A 1.4 kg battery lies flat in a walker's control box under a sheet-metal bridge. The pack is 188 x 70 x 60 mm, wrapped in soft plastic, with edges rounded to 4 mm. The bridge's underside is 62 mm above the floor that the pack stands on, so 2 mm is left on top.

This part fills that gap and keeps the pack from rattling when the wheels cross door sills and paving. It mustn't cut into the wrap or press hard on the cells, and it must allow for packs that vary a little in height. The bridge is lifted off to change the battery, and the part should come away with it. 50 a year.

The pack varies in height and its wrap is soft, so the filler has to be springy and spread its force. A sheet of foam, 3 mm thick, is squeezed to 2 mm under the bridge. That third of its thickness keeps light pressure on the pack, and some is left if a pack is a few tenths low.

It measures 182 x 64 mm, which is 3 mm inside the pack's outline on every side. It therefore presses on nearly the whole top but doesn't curl over the edges. The corners are rounded to 5 mm, so they don't peel.

It is bonded to the bridge and lifts off with it. A laser cuts the outline without a die.

The model, in OpenSCAD:

```openscad
// Battery pad.

$fn = 96;

BATTERY = [188, 70, 60];
FOAM_T = 3;

module battery_pad_flat() {
    offset(r = 5)
        square([BATTERY[0] - 6 - 2 * 5, BATTERY[1] - 6 - 2 * 5], center = true);
}

linear_extrude(FOAM_T)
    battery_pad_flat();
```
